This shell is the upper middle of an egg-shaped toy quadcopter (ellipsoid, half axes 25 mm across, 32 mm up) and carries the other parts. Heights are from its lower edge, at the widest place; x and y are from the centre line, with the rear toward +y. A cap closes it at 22 mm, held by four 1.4 x 4 mm screws from below: at x ±14.4, y 0, at x 0, y -14.4, and at x 0, y 15.4, where a 3.1 mm spigot on the cap enters the deck by 2.2 mm. Two more such screws come up through the lower shell at x ±22.1, y 0. The lower shell offers four windows, 8.2 to 11.85 mm either side of the front-to-rear line and 3 to 4.8 mm below the edge. Four folding arms, 9.3 mm wide at 45° to that line, turn on 1.2 x 14 mm pins, 15.4 mm out and 21.4 mm up, which must stay in place before the cap is on. A 25 mm circuit board lies at 21.4 mm, screwed at x ±10.2, y 1. A 7 x 14 x 27 mm cell stands at y 14.4 to 21.4, its top at 15 mm. A 2 mm plunger tip rises on the centre line. Under the board hangs a battery socket, 6.2 x 3 mm and 5.5 mm deep, at y 7.6; a charging socket stands on the board at y 11.4, with its legs through it. A nose plug with a 6 mm head and a 4 mm neck is trapped between the two shells at the front. 60,000 a year, indoor use.

Slots, deck, hinge seats and cell bay in one piece call for injection moulding, here in ABS with 0.95 mm walls and 0.55° of draft. The slots are 10 mm wide at the lower edge and narrow to 9.6 mm at the pins, which leaves the arms 0.3 mm of play in all.

Each pin seat is 1.26 mm wide, but its mouth is only 1.11 mm, so a pin clicks in and stays without the cap. A ledge across each slot, 1.7 mm under the pin, gives the open arm a stop.

The deck is sunk 0.6 mm inside the rim. An octagonal tray below it makes room for the parts under the board, and a boss under the tray guides the plunger tip in a 2.3 mm bore. Four tabs with 0.35 mm barbs, which catch by 0.3 mm, reach down into the lower shell's windows; two slides form the barbs. A wall between the rear slots shuts the cell off from the arms and leaves 0.8 mm in front of it for swelling.

The model, in build123d:

```python
"""Upper shell."""

import functools
import math
from build123d import *

EGG_R, EGG_H = 25, 32  # half axes of the skin
WALL = 0.95
DECK_T = 1.2
DRAFT = 0.55
TAPER = math.tan(math.radians(DRAFT))
CAP_Z = 22  # cap seam
DECK_Z, DECK_R = 21.4, 17.1  # the deck lies sunk inside the rim
SEAM_BREAK = 0.12
ARM_ANGLES = (225, 315, 45, 135)  # front left, front right, rear right, rear left
SLOT_W, SLOT_END = 10, -26.4  # leaves the arm 0.3 of play at its tip and at the hinge
SIDE_WALL_UP = [(16.7, 0), (16.5, 5), (15.9, 9.6), (15.2, 10.5), (14, 11), (11.9, 11.2), (11.8, CAP_Z)]
FRONT_WALL_UP = [(17.5, 0), (17.2, 13.6), (11.9, 14.4), (11.8, CAP_Z)]
REAR_WALL_UP = [(13.1, 0), (13.1, 13.6), *FRONT_WALL_UP[-2:]]
WALL_STEP_R = 14.4  # for the lower shell only: fine upright step in its side panels' walls
NOSE_D = 6
NOSE_NECK = 4
NOSE_STEP = 0.95
NOSE_PLAY = 0.2
WITNESS = 0.08  # for the lower shell only: depth of that step
TAB_X = (8.6, 11.2)
TAB = [(23.05, -4.7), (23.75, -4.7), (24.25, -3.8), (24.25, -3.2), (23.9, -3.2), (23.95, 0), (24.4, 0), (23.4, 10), (22.9, 10)]
PILOT_D, PILOT_DEPTH, CLEAR_D, BOSS_D = 1.1, 3.7, 1.7, 3.1
SHELL_SCREW_X = 22.1
SHELL_CORE = 10
CAP_SCREWS = [(-14.4, 0), (14.4, 0), (0, -14.4)]  # with the spigot's, one on each side of every hinge
SPIGOT_Y, SPIGOT_L, SPIGOT_PLAY = 15.4, 2.2, 0.2  # the rear boss enters the deck, so the cap fits one way
BOARD_SCREWS = [(-10.2, 1), (10.2, 1)]  # off centre, so the board fits one way
TRAY_R, TRAY_Z = 12.6, 16.8  # octagon: outer flats from the centre line, underside
TRAY_VENTS, VENT_D = [(-6.2, -3.6), (6.2, -3.6), (0, -7.4)], 5
GUIDE_D, GUIDE_Z, GUIDE_BORE = 5, 14.2, 2.3
HINGE_R = 15.4
PIN_D = 1.2
PIN_SEAT_D, PIN_SEAT_L = 1.26, 14.3
PIN_MOUTH, PIN_LEAD_IN = 1.11, 0.1  # the pin clicks into the shell through this mouth and stays there without the cap
PIN_PAD_FROM, PIN_PAD_BESIDE, PIN_PAD_UNDER, PIN_PAD_OVER = 13.5, 3.2, 2.8, 4.4  # pads that seat the pin and back the open stop
CHEEK_GAP = 5.2
ROOT_PLAY = 0.32
HEEL_DROP = 1.7
LEDGE_R = 13.2
RIB_T = 1.05
CELL_SOCKET = (6.2, 3, 5.5)
CELL_SOCKET_Y = 7.6
PORT_Y = 11.4
PORT_LEG_RELIEF = (3.2, 4, 0.5)  # in the deck, under the socket's outer leg
CELL, CELL_ROUND, CELL_Y, CELL_Z, CELL_HEAD = (14, 7, 27), 2, 14.4, -12, 3
CELL_SWELL, CELL_PLAY, CELL_BACK_PLAY, BAY_SLIT = 0.8, 0.5, 0.3, 2.4  # room in the bay: in front, at the corners and behind; slit for the leads
PAD = (10, 4, 1.5)
PAD_SQUEEZE = 0.45
CELL_RIBS_X = (-3, 0, 3)
HINGE_Z = CAP_Z - PIN_D / 2
LEDGE_Z = HINGE_Z - HEEL_DROP
DECK_UNDER = DECK_Z - DECK_T
SPIGOT_END = DECK_Z - SPIGOT_L
CELL_MIDDLE, CELL_TOP = CELL_Y + CELL[1] / 2, CELL_Z + CELL[2]
BAY_FRONT, BAY_BACK = CELL_Y - CELL_SWELL, CELL_Y + CELL[1] + CELL_BACK_PLAY
BAY_ROOF = CELL_TOP + PAD[2] - PAD_SQUEEZE
FAR = 30  # beyond the skin
SECTION = Plane(origin=(0, 0, 0), x_dir=(1, 0, 0), z_dir=(0, -1, 0))  # radius and height
CORNERS = [(sx, sy) for sx in (-1, 1) for sy in (-1, 1)]


def on_ellipse(z, r=EGG_R, h=EGG_H):
    return r * math.sqrt(1 - (z / h) ** 2)


def prism(plane, outline, start, end):
    """An outline on a plane, extruded from start to end along the plane's normal."""
    with BuildPart() as solid:
        with BuildSketch(plane.offset(start)):
            Polygon(*outline, align=None)
        extrude(amount=end - start, dir=plane.z_dir)
    return solid.part


def block(xs, ys, zs):
    """A box between two values on each axis."""
    return Solid.make_box(*(abs(b - a) for a, b in (xs, ys, zs)), Plane((min(xs), min(ys), min(zs))))


def turned(outline):
    """An outline of (radius, height), revolved about z."""
    with BuildPart() as solid:
        with BuildSketch(SECTION):
            Polygon(*outline, align=None)
        revolve(axis=Axis.Z)
    return solid.part


def post(x, y, d, start, end):
    """A round post or core pin of diameter d at start, which grows by the draft toward end."""
    grown = d / 2 + abs(end - start) * TAPER
    return turned([(0, start), (d / 2, start), (grown, end), (0, end)]).moved(Location((x, y, 0)))


def pilot(x, y, face, way, depth=PILOT_DEPTH):
    """Pilot hole for a screw, with its lead-in, from a face upward (way 1) or downward (-1)."""
    mouth = PILOT_D / 2 + PILOT_DEPTH * TAPER / 2
    outline = [(0, -0.1), (PILOT_D / 2 + 0.3, -0.1), (mouth, 0.2), (mouth - depth * TAPER, depth), (0, depth)]
    return turned([(r, face + way * z) for r, z in outline]).moved(Location((x, y, 0)))


def rib(outline, x):
    """An upright rib with an outline of (y, z), thinnest at the middle seam."""
    far = max((z for _, z in outline), key=abs)
    half, root = RIB_T / 2, RIB_T / 2 + abs(far) * TAPER
    with BuildPart() as solid:
        add(prism(Plane.YZ, outline, x - 2, x + 2))
        add(prism(SECTION, [(x - half, 0), (x + half, 0), (x + root, far), (x - root, far)], -FAR, 0), mode=Mode.INTERSECT)
    return solid.part


def at_arms(shape):
    """A copy of a shape at each of the four arms."""
    return [shape.rotate(Axis.Z, angle) for angle in ARM_ANGLES]


@functools.cache
def egg(inset=0):
    """The skin, or a surface that lies inset below it, as a solid."""
    with BuildPart() as solid:
        Sphere(EGG_R - inset, rotation=(0, 90, 0))
        scale(by=(1, 1, (EGG_H - inset) / (EGG_R - inset)), about=(0, 0, 0))
    return solid.part.rotate(Axis.Z, ARM_ANGLES[2])


def layer(low, high):
    return block((-FAR, FAR), (-FAR, FAR), (low, high))


def seam_break(z, way):
    """Ring that breaks the skin's edge at a seam; way is the side on which the piece lies."""
    r, edge = on_ellipse(z), on_ellipse(z + way * SEAM_BREAK)
    return turned([(r - 2 * SEAM_BREAK, z - way * SEAM_BREAK), (r + 1, z - way * SEAM_BREAK), (r + 1, z + 2 * way * SEAM_BREAK), (edge + SEAM_BREAK, z + 2 * way * SEAM_BREAK)])


def slot(end, start=0):
    """One arm slot from the middle seam to the height end; it narrows by the draft."""
    back = -math.copysign(1, end)
    half = lambda z: SLOT_W / 2 + z * back * TAPER
    return prism(Plane.YZ, [(-half(back), back), (half(back), back), (half(end), end), (-half(end), end)], start, FAR)


def panel_at(angle, side):
    """The panel to which that side of the slot at angle belongs."""
    return {90: "rear", 270: "front"}.get((angle + 45 * side) % 360, "side")


def slot_walls(**edges):
    """The eight walls that line the slots of one shell, not yet trimmed to the skin; edges: their inner edges, by panel."""
    walls, end = [], edges["side"][-1][1]
    outer = SLOT_W / 2 + WALL
    for angle in ARM_ANGLES:
        for side in (-1, 1):
            panel = panel_at(angle, side)
            with BuildPart() as wall:
                add(prism(SECTION, [*edges[panel], (FAR, end), (FAR, 0)], -10, 10))
                add(prism(Plane.YZ, [(side * 4, 0), (side * outer, 0), (side * (outer + abs(end) * TAPER), end), (side * 4, end)], 0, FAR + 1), mode=Mode.INTERSECT)
                if panel == "side" and end < 0:
                    face = SLOT_W / 2 + WITNESS
                    add(prism(Plane.YZ, [(0, 0), (side * face, 0), (side * (face + SLOT_END * TAPER), SLOT_END), (0, SLOT_END)], 0, WALL_STEP_R), mode=Mode.SUBTRACT)
            walls.append(wall.part.rotate(Axis.Z, angle))
    return walls


def bay_wall(end):
    """Wall between the rear slots that shuts the cell in, from the middle seam to the height end."""
    grown, half = abs(end) * TAPER, CELL[0] / 2
    return prism(Plane.YZ, [(BAY_FRONT - WALL, 0), (BAY_FRONT, 0), (BAY_FRONT + grown, end), (BAY_FRONT - WALL - grown, end)], -half, half)


def bay_corners(end):
    """Room for the cell's front corners in the rear slots' walls."""
    w, t, _ = CELL
    with BuildPart() as room:
        with BuildSketch():
            with Locations((0, CELL_MIDDLE)):
                RectangleRounded(w + 2 * CELL_PLAY, t + 2 * CELL_PLAY, CELL_ROUND + CELL_PLAY)
                Rectangle(2 * w, 2 * t, align=(Align.CENTER, Align.MAX), mode=Mode.INTERSECT)
        extrude(amount=end, taper=DRAFT)
    return room.part


def bay_rib(x, end, root):
    """Rib that lies behind the cell, with a lead-in at the seam, and crosses its end at the height end."""
    lead_in = math.copysign(1.5, end)
    back = BAY_BACK + abs(end) * TAPER
    return rib([(back + 0.8, 0), (back, lead_in), (BAY_BACK, end), (BAY_FRONT - WALL / 2, end), (BAY_FRONT - WALL / 2, root), (FAR, root), (FAR, 0)], x)


def nose_place():
    """The nose's own frame: z points out of the face, from the skin."""
    return Location((0, -EGG_R, 0), (90, 0, 0))


def nose_seat():
    """Stepped hole in the seam that traps the nose plug."""
    head, neck = (NOSE_D + NOSE_PLAY) / 2, (NOSE_NECK + NOSE_PLAY) / 2
    return turned([(0, 1), (head, 1), (head, -NOSE_STEP), (neck, -NOSE_STEP), (neck, -2 * NOSE_STEP - 0.5), (0, -2 * NOSE_STEP - 0.5)]).moved(nose_place())


def nose_pad(way):
    """Thickening behind the nose, which runs out into the wall."""
    back, half = -EGG_R + 2 * NOSE_STEP, NOSE_D / 2 + WALL
    with BuildPart() as pad:
        add(prism(Plane.YZ, [(back, 0), (back, way * 3), (back + 0.1, way * 11), (-FAR, way * 11), (-FAR, 0)], -half, half))
    return pad.part


def shell_boss(side, d, end):
    """Screw boss on a side panel, joined fully to the wall."""
    with BuildPart() as boss:
        with BuildSketch():
            with Locations((side * (SHELL_SCREW_X + 2), 0)):
                SlotCenterToCenter(4, d)
        extrude(amount=end, taper=-DRAFT)
    return boss.part


def tray(inset):
    """The octagonal board tray's outside, or a surface inset in it."""
    with BuildPart() as solid:
        with BuildSketch(Plane.XY.offset(DECK_Z + 1)):
            RegularPolygon(TRAY_R - inset + TAPER, 8, major_radius=False, rotation=22.5)
        extrude(amount=TRAY_Z + inset - DECK_Z - 1, taper=DRAFT)
    return solid.part


def pin_pad(height):
    """Pad across one hinge, over the cap seam or, with a negative height, under it."""
    half = SLOT_W / 2 + PIN_PAD_BESIDE
    return block((PIN_PAD_FROM, FAR), (-half, half), (CAP_Z, CAP_Z + height))


def pin_room(d, length):
    return Solid.make_cylinder(d / 2, length, Plane((HINGE_R, -length / 2, HINGE_Z), z_dir=(0, 1, 0)))


def pin_mouth():
    """Way into the pin's seats from above: a lead-in, then a pinch."""
    half, pinch_top = PIN_MOUTH / 2, CAP_Z - 2 * PIN_LEAD_IN
    side = [(half, HINGE_Z), (half, pinch_top), (half + 2 * PIN_LEAD_IN, CAP_Z + 2 * PIN_LEAD_IN)]
    return prism(SECTION, [*[(HINGE_R + r, z) for r, z in side], *[(HINGE_R - r, z) for r, z in side[::-1]]], -PIN_SEAT_L / 2, PIN_SEAT_L / 2)


def ledge():
    """Thickening of the tray's wall across one slot, on which the heels land."""
    half = SLOT_W / 2 + WALL / 2
    return prism(SECTION, [(TRAY_R - WALL / 2, TRAY_Z), (LEDGE_R - HEEL_DROP * TAPER, TRAY_Z), (LEDGE_R, LEDGE_Z), (TRAY_R - WALL / 2, LEDGE_Z)], -half, half)


def heel_notches():
    """Notches in the tray's wall, down to the ledge."""
    way_in = slot(CAP_Z + 0.5, TRAY_R - 2 * WALL)
    return [way_in & block((0, PIN_PAD_FROM), (side * (CHEEK_GAP / 2 - ROOT_PLAY), side * SLOT_W), (LEDGE_Z, CAP_Z)) for side in (-1, 1)]


def snap_tabs():
    ring = turned(TAB)
    low, high = TAB[0][1] - 1, TAB[-1][1] + 1
    grown = (high - low) * TAPER
    front = [(TAB_X[0], low), (TAB_X[1], low), (TAB_X[1] + grown, high), (TAB_X[0] - grown, high)]
    return [ring & prism(SECTION, [(sx * x, z) for x, z in front], *sorted((0, sy * FAR))) for sx, sy in CORNERS]


def cell_socket_way():
    w, d, _ = CELL_SOCKET
    return block((-w / 2 - 0.8, w / 2 + 0.8), (CELL_SOCKET_Y - d / 2 - 0.8, CELL_SOCKET_Y + d / 2 + 0.8), (TRAY_Z - 1, DECK_Z))


@functools.cache
def make_upper_shell():
    with BuildPart() as bay:
        add(bay_wall(DECK_Z))
        slit = lambda z: BAY_SLIT / 2 - z * TAPER
        add(prism(SECTION, [(-slit(-1), -1), (slit(-1), -1), (slit(CELL_TOP), CELL_TOP), (-slit(CELL_TOP), CELL_TOP)], -FAR, 0), mode=Mode.SUBTRACT)
    with BuildPart() as walls:
        add(slot_walls(side=SIDE_WALL_UP, front=FRONT_WALL_UP, rear=REAR_WALL_UP))
        add(bay_corners(CELL_TOP - CELL_HEAD + 1), mode=Mode.SUBTRACT)
    with BuildPart() as room:
        add(egg(WALL))
        add(layer(-1, DECK_UNDER), mode=Mode.INTERSECT)
        add([*walls.solids(), bay.part], mode=Mode.SUBTRACT)
        add([shell_boss(side, BOSS_D, 16) for side in (-1, 1)], mode=Mode.SUBTRACT)
        add(at_arms(pin_pad(-PIN_PAD_UNDER)), mode=Mode.SUBTRACT)
        add(block(CELL_RIBS_X[::2], (BAY_FRONT - WALL / 2, FAR), (SPIGOT_END - DECK_T, DECK_Z)), mode=Mode.SUBTRACT)  # socket for the cap's spigot
        add([bay_rib(x, BAY_ROOF, DECK_Z) for x in CELL_RIBS_X[::2]], mode=Mode.SUBTRACT)  # they keep the cell off the screw between them
        add(nose_pad(1), mode=Mode.SUBTRACT)
        add(at_arms(slot(CAP_Z + 0.5, TRAY_R - 2)))
        add([tray(0), *at_arms(ledge())], mode=Mode.SUBTRACT)
    with BuildPart() as well:
        add(tray(WALL))
        for x, y in BOARD_SCREWS:  # bosses, tied to the tray's wall
            with BuildSketch(Plane.XY.offset(DECK_Z)):
                with Locations((x + math.copysign(1.5, x), y)):
                    SlotCenterToCenter(3, BOSS_D)
            extrude(amount=TRAY_Z - DECK_Z, taper=-DRAFT, mode=Mode.SUBTRACT)
    with BuildPart() as deck:
        add(Solid.make_cylinder(DECK_R, 2, Plane.XY.offset(DECK_Z)))
        add([pad.moved(Location((0, 0, -1))) for pad in at_arms(pin_pad(PIN_PAD_OVER))], mode=Mode.SUBTRACT)
    with BuildPart() as shell:
        add(egg())
        add(layer(0, CAP_Z), mode=Mode.INTERSECT)
        add([seam_break(0, 1), seam_break(CAP_Z, -1)], mode=Mode.SUBTRACT)
        add(room.part, mode=Mode.SUBTRACT)
        add(deck.part, mode=Mode.SUBTRACT)
        add(well.part, mode=Mode.SUBTRACT)
        add([each for notch in heel_notches() for each in at_arms(notch)], mode=Mode.SUBTRACT)
        add(snap_tabs())
        add(post(0, 0, GUIDE_D, GUIDE_Z, TRAY_Z + 0.5))
        bore = GUIDE_BORE / 2
        add(turned([(0, GUIDE_Z - 1), (bore + 0.15, GUIDE_Z - 1), (bore + 0.15, GUIDE_Z), (bore, GUIDE_Z + 0.3), (bore, DECK_Z), (0, DECK_Z)]), mode=Mode.SUBTRACT)
        add(cell_socket_way(), mode=Mode.SUBTRACT)
        add([*at_arms(pin_room(PIN_SEAT_D, PIN_SEAT_L)), *at_arms(pin_mouth())], mode=Mode.SUBTRACT)
        add(nose_seat(), mode=Mode.SUBTRACT)
        add([pilot(side * SHELL_SCREW_X, 0, 0, 1, SHELL_CORE) for side in (-1, 1)], mode=Mode.SUBTRACT)
        add([pilot(x, y, DECK_Z, -1) for x, y in BOARD_SCREWS], mode=Mode.SUBTRACT)
        with BuildSketch(Plane.XY.offset(DECK_Z)):
            with Locations(*CAP_SCREWS, (0, SPIGOT_Y)):
                Circle(CLEAR_D / 2)
        extrude(amount=-SPIGOT_L - DECK_T, mode=Mode.SUBTRACT)
        with BuildSketch(Plane.XY.offset(DECK_Z)):
            with Locations((0, SPIGOT_Y)):
                Circle((BOSS_D + SPIGOT_PLAY) / 2)
        extrude(amount=-SPIGOT_L, mode=Mode.SUBTRACT)
        with BuildSketch(Plane.XY.offset(DECK_Z)):
            with Locations((0, PORT_Y)):
                Rectangle(*PORT_LEG_RELIEF[:2])
        extrude(amount=-PORT_LEG_RELIEF[2], mode=Mode.SUBTRACT)
        with BuildSketch(Plane.XY.offset(TRAY_Z)):
            with Locations(*TRAY_VENTS):
                Circle(VENT_D / 2)
        extrude(amount=WALL, mode=Mode.SUBTRACT)
    return shell.part


result = make_upper_shell()
```
